- Electron source of a hot-cathode vacuum gauge; one works and an identical one is the spare.
- Must emit 4 mA, from a heater supply of about 1.4 A at 2.5 V.
- Datum: the line through the two foot ends. The feet join the sides of two 1.0 mm pins, 4.23 mm apart, whose tops are 2.5 mm above the datum.
- A grid, 11 mm across, stands beside it from 3.8 to 30.8 mm above the datum and collects the electrons. The filament's plane passes about 2 mm from it.
- The tube wall is about 2 mm behind the feet.
- High vacuum, with traces of halogen gases.
- Needed: 6,000 a year.

Halogen traces attack oxide-coated wire, so this is bare tungsten. It has to run at about 2,050 °C, where it gives some 58 mA/cm². Four milliamps then need 6.9 mm² of surface, which is 22 mm of 0.1 mm wire.

A straight wire of that length would not fit between pins 4.23 mm apart, so it is bent into a hairpin 13.1 mm tall. Both ends are held at the bottom and the top is free. When the wire heats, it grows upwards by about 0.1 mm instead of bowing towards the grid.

The feet are straight and parallel for 3 mm, of which 2.5 lie along the pins for the welds. Above them the legs lean in by 8° and meet in a single bend of 0.8 mm radius. That is eight wire diameters, gentle enough for a brittle metal. Most of the hot length stands beside the grid.

The part in FreeCAD (millimetres):

```python
"""Filament, lying flat: the datum through the foot ends is the X axis, and up is +Y."""

from math import cos, radians, sin, tan
import FreeCAD as App
import Part
from FreeCAD import Vector

WIRE_D = 0.1
FILAMENT_FOOT, FILAMENT_LEAN, FILAMENT_R = 3, 8, 0.8  # 22 of free wire: 1.4 A at 2.5 V for 4 mA
FEED_R, FEED_ANGLE = 6.5, 38  # radius of the circle on which the two pins stand, and the degrees between them
FILAMENT_SPAN = 2 * FEED_R * sin(radians(FEED_ANGLE / 2))

x = FILAMENT_SPAN / 2
apex = FILAMENT_FOOT + x / tan(radians(FILAMENT_LEAN))


def bend(cx, cy, start, end):
    """Arc of the wire's bend radius about (cx, cy), between two angles in degrees."""
    points = [
        Vector(cx + FILAMENT_R * cos(radians(a)), cy + FILAMENT_R * sin(radians(a)), 0)
        for a in (start, (start + end) / 2, end)
    ]
    return Part.Arc(*points).toShape(), points[0], points[-1]


# centres of the bends, each tangent to the straight wire on both sides
foot_x = x - FILAMENT_R
foot_y = FILAMENT_FOOT - FILAMENT_R * tan(radians(FILAMENT_LEAN / 2))
apex_y = apex - FILAMENT_R / sin(radians(FILAMENT_LEAN))

left, left_start, left_end = bend(-foot_x, foot_y, 180, 180 - FILAMENT_LEAN)
top, top_start, top_end = bend(0, apex_y, 180 - FILAMENT_LEAN, FILAMENT_LEAN)
right, right_start, right_end = bend(foot_x, foot_y, FILAMENT_LEAN, 0)

path = Part.Wire([
    Part.LineSegment(Vector(-x, 0, 0), left_start).toShape(),
    left,
    Part.LineSegment(left_end, top_start).toShape(),
    top,
    Part.LineSegment(top_end, right_start).toShape(),
    right,
    Part.LineSegment(right_end, Vector(x, 0, 0)).toShape(),
])
profile = Part.Wire([Part.Circle(Vector(-x, 0, 0), Vector(0, 1, 0), WIRE_D / 2).toShape()])
filament = path.makePipeShell([profile], True, False)

result = filament
Part.show(result)
```
